Each side of a rover stands on a rocker that swings ±25° on a fixed stub axle, and this part joins the rocker's bracket to the axle's bearings. All positions run outboard from the middle of the bracket, which is 22 mm thick with a 50 mm bore. Two taper roller bearings, 42 mm outside and 15 mm wide, lie from -28 to -13 and from -3 to 12 mm. A nut outside them draws their inner rings together over a spacer; the axle ends at 20 mm. Inboard, a 42 × 7 mm shaft seal must keep grit out, and a 42 × 7 mm push-in cover closes the outer end. The axle's flange stands at -78 mm. On level ground the rocker carries 260 N, and a sideways skid adds 55 Nm of tilt. Two a year.

Seal, bearings and cover all measure 42 mm outside, so one bore size serves the whole length. I turn the hub from 6061-T6, 60 mm long, from -36 to 24 mm, which gives the seal room inboard and takes the cover in past the axle's end.

Between the bearings the bore narrows to 36 mm, leaving a lip 10 mm wide. Both outer rings seat against it from outside. The nut then preloads the bearings back to back, the arrangement that resists the 55 Nm of tilt best on so short an axle.

Outside, the hub is 0.07 mm oversize where it sits in the bracket, so it is pressed in. A collar of 56 mm, 4 mm wide, stops it at the bracket's inboard face. Beyond the bracket the diameter drops to 48 mm, so the bracket slides on freely before the press begins. The wall is 4 mm as far as the bracket's outer face and 3 mm beyond it.

The press also squeezes that wall inward. The outer bearing's seat lies under the bracket and closes by about 0.04 mm, so a hub bored to size beforehand would hold the ring about 0.05 mm tight, not the 0.012 mm drawn. I therefore leave the bore outboard of the lip 0.3 mm small, and finish it to 41.988 mm once the hub is in the bracket, clocked true to the inboard bearing's seat. The model shows the bore finished.

CAD program (FreeCAD, mm):

```python
"""Rocker hub. Pressed into the bracket up to its collar.
The bore outboard of the lip is turned 0.3 mm small, and finished to the size shown here once the hub is in the bracket."""

import FreeCAD as App
import Part
from FreeCAD import Vector

BEARINGS = {"6002": (15, 32, 9), "6005": (25, 47, 12), "684": (4, 9, 4), "688": (8, 16, 5), "6800": (10, 19, 5), "6802": (15, 24, 5),
            "698": (8, 19, 6), "6801": (12, 21, 5), "6804": (20, 32, 7), "3804": (20, 32, 10), "6808": (40, 52, 7),
            "6812": (60, 78, 10), "32004": (20, 42, 15)}
TIGHT = 0.012
FORK_W = 22
ROCKER_HUB_D, ROCKER_HUB_Z, ROCKER_COLLAR, HUB_PRESS = 50, (-36, 24), (56, 4), 0.07
ROCKER_BEARINGS_Z = (-28, 12)


def outline(points):
    return Part.Face(Part.makePolygon(points + points[:1]))


def half_section(start, outside, inside=0, edge=0.5):
    """Half the section of a turned piece from z = start up: steps are (diameter, up to z); inside may be one bore. Edges are chamfered."""
    def side(steps):
        levels = [start] + [z for _, z in steps]
        return [Vector(d / 2, 0, z) for k, (d, _) in enumerate(steps) for z in levels[k:k + 2]]

    inside = inside if isinstance(inside, list) else [(inside, outside[-1][1])]
    corners, points = side(outside) + side(inside)[::-1], []
    for before, here, after in zip(corners[-1:] + corners, corners, corners[1:] + corners[:1]):
        come, go = here - before, after - here
        size = min(edge, round(0.3 * min(come.Length, go.Length), 1))
        convex = come.cross(go).y < 0 and here.x > 0 and size > 0
        points += [here - come * (size / come.Length), here + go * (size / go.Length)] if convex else [here]
    return outline(points)


def bearing_seat(number):
    """Diameter and depth."""
    _, outside, width = BEARINGS[number]
    return outside - TIGHT, width


(start, end), (inner, outer), (seat, width) = ROCKER_HUB_Z, ROCKER_BEARINGS_Z, bearing_seat("32004")
outside = [(ROCKER_HUB_D, -FORK_W / 2 - ROCKER_COLLAR[1]), (ROCKER_COLLAR[0], -FORK_W / 2), (ROCKER_HUB_D + HUB_PRESS, FORK_W / 2), (ROCKER_HUB_D - 2, end)]
section = half_section(start, outside, [(seat, inner + width), (seat - 6, outer - width), (seat, end)])

result = section.revolve(Vector(0, 0, 0), Vector(0, 0, 1), 360)
Part.show(result)
```
